Each of two thruster pods on an underwater vehicle needs a nose, so two a year. Behind it sits an oil-filled motor can. Lengths run forward from the can's front face, on the pod's axis.

- A mounting ring, 180 across, fills 0 to 15. It has four 9 mm holes at radius 79, at 45°, over M8 threads in the can.
- 45 inboard of the axis, a connector 22 across reaches 93, then 16 across to 105. Its cable leaves forward into the wing.
- 45 outboard, an oil compensator 44 across reaches 68. A 5 mm indicator rod runs on to 96 when it is full. The sea must press on the compensator, and the crew must see the rod with the pod closed.
- The wing's edge passes in front at 162.

Flow is 1.2 m/s. Expect knocks on deck, and 610 bar all round at depth.

The compensator only works if the sea reaches it, so the dome floods through a 24 mm hole at its tip. With pressure equal on both sides it is only a fairing and a bumper.

Its outside is close to a half sphere of radius 90, flush with the ring, and ends at 109, which is 53 short of the wing. Inside are a 140 mm cavity, a 47 mm pocket round the compensator, a 28 mm passage for connector and cable, from which the connector's end stands out about 7 mm, and a 10 mm sight hole. The rod's full mark lies about 2 mm under the surface.

That many holes in a curved body suits sintering in PA12: no tools for two pieces. Away from the holes the wall is at least 14 mm, for knocks.

The screws' heads sit in 14 mm wells. Below each, a 12.4 mm seat takes a steel sleeve 12 long, so the screw clamps metal and the nylon can't creep loose. The sleeve is 12 across with an 8.4 mm bore, and the screw's head, 13 across, overlaps the nylon by only 0.3 mm, too little to hold the dome. So each sleeve must be bonded into its seat with epoxy before the dome is fitted. Its 450 mm² of bond carries 450 N at a modest 1 MPa, and the whole dome weighs about 7 N.

CAD program (build123d, mm):

```python
"""Pod dome. Floods through the hole at its tip, so that the sea presses on the compensator, whose rod shows the oil's level in a second hole.

z = 0 is the can's front face and z (UP) runs aft, so the brief's forward lengths are negative here; +x is outboard."""

import math
from build123d import *

POD_R = 90
POD_RING_T = 15
POD_PORT_X = 45
DOME_SEAT = 12
UP, DOWN, AFT, FORE, PORT, STARBOARD = (Vector(v) for v in ((0, 0, 1), (0, 0, -1), (0, 1, 0), (0, -1, 0), (1, 0, 0), (-1, 0, 0)))


def at(x, y, z, way=UP):
    return Plane((x, y, z), z_dir=way).location


def circle_of(count, radius, z, way=UP, start=0):
    return [at(radius * cosd(a), radius * sind(a), z, way) for a in (start + 360 * k / count for k in range(count))]


def sind(a):
    return math.sin(math.radians(a))


def cosd(a):
    return math.cos(math.radians(a))


def half_section(profile):
    """A turned piece's section through (radius, z) corners; a third number chamfers the corner."""
    points = []
    for k, (r, z, *edge) in enumerate(profile):
        here = Vector(r, 0, z)
        neighbours = (Vector(p[0], 0, p[1]) for p in (profile[k - 1], profile[(k + 1) % len(profile)]))
        points += [here + (n - here).normalized() * edge[0] for n in neighbours] if edge else [here]
    return Face(Wire.make_polygon(points))


def turned(profile):
    return Solid.revolve(half_section(profile), 360, Axis.Z)


def bore(d, depth, above=0):
    return turned([(0, above), (d / 2, above), (d / 2, -depth), (0, -depth)])


def cut(tool, places, frame=Location()):
    """Cuts a hole at each place; frame is where the piece in hand stands among these places."""
    if places:
        with Locations(*[frame.inverse() * p for p in places]):
            add(tool, mode=Mode.SUBTRACT)


DOME_SCREWS = circle_of(4, 79, -POD_RING_T - DOME_SEAT, DOWN, 45)
POD_PORTS = [at(s * POD_PORT_X, 0, 0, DOWN) for s in (-1, 1)]  # plug inboard, compensator outboard
DOME_L = 95
POD_COMPENSATOR, INDICATOR_D = (44, 68, 96), 5  # across, long, and to the tip of its indicator rod when full

base, tip = -POD_RING_T, -POD_RING_T - DOME_L
with BuildPart() as dome:
    with BuildSketch(Plane.XZ):
        with BuildLine():
            Polyline((12, tip + 1), (12, tip + 24), (45, tip + 30), (70, tip + 62), (70, base), (POD_R, base), (POD_R, tip + POD_R))
            RadiusArc((POD_R, tip + POD_R), (12, tip + 1), POD_R)
        make_face()
    revolve(axis=Axis.Z)
    cut(bore(14, 0, 70), DOME_SCREWS)
    cut(bore(12.4, DOME_SEAT), DOME_SCREWS)
    cut(bore(28, -20, 130), POD_PORTS[:1])
    cut(bore(POD_COMPENSATOR[0] + 3, 0, POD_COMPENSATOR[1] + 2), POD_PORTS[1:])
    cut(bore(2 * INDICATOR_D, 0, 130), POD_PORTS[1:])

result = dome.part
```
